- Collects the torque of a gearbox's first three planets and hands it to the sun of the next stage.
- Next sun: a ground stub, 10.04 mm across and 4.8 long, enters from the front.
- Planets: 9 mm wide, behind this piece, on 4 mm pins, 11.2 mm from the axis and 120° apart.
- Room: 5.2 mm between a washer in front and the planets behind, inside a toothed ring of 31.6 mm.
- It has no bearing. The gear meshes centre it, so that the planets share the load.
- Torque up to 4.9 Nm in a crash stop; speed 810 rpm, both ways; greased.
- Yearly need: 1,000.

A plain disc does this job: 31 mm across and 5 mm thick, turned from heat-treated 42CrMo4. It leaves 0.3 mm to the ring's teeth all round and 0.2 mm of end play, so it can float.

The sun's stub is pressed into a 10 mm reamed bore, 0.04 mm tight. For a solid disc that gives about 375 MPa of pressure, and with a friction of 0.12 over some 3.8 mm it holds about 27 Nm. The pin holes weaken this a little, but 4.9 Nm leaves ample room, so no key or weld is needed. The pressure is also why the disc is of heat-treated steel. The bore's front edge has a 0.5 mm chamfer to start the press.

Three 3.97 mm holes hold the pins by a tight fit. They are 4.2 mm from the bore and 2.3 mm from the rim. They go right through, so they can be reamed in one pass.

CAD program (CadQuery, mm):

```python
"""First carrier."""

import cadquery as cq

EDGE, LEAD_IN = 0.3, 0.5  # chamfers of free edges and of seats
PIN_RADIUS = 11.2
PIN_D = 4
PLANET_ANGLES = (0, 120, 240)
PIN_HOLE_D = PIN_D - 0.03  # reamed undersize, so that the pins are tight
CARRIER_D = 31
CARRIER_T = 5
STUB_D = 10

carrier = (
    cq.Workplane("XY")
    .circle(CARRIER_D / 2)
    .circle(STUB_D / 2)
    .extrude(CARRIER_T)
    .faces(">Z").edges().chamfer(EDGE)
    .faces("<Z").edges(cq.selectors.RadiusNthSelector(1)).chamfer(EDGE)
    .faces("<Z").edges(cq.selectors.RadiusNthSelector(0)).chamfer(LEAD_IN)
)

carrier = (
    carrier.faces(">Z")
    .workplane(origin=(0, 0, 0))
    .polarArray(PIN_RADIUS, PLANET_ANGLES[0], 360, len(PLANET_ANGLES))
    .hole(PIN_HOLE_D)
)

result = carrier
```
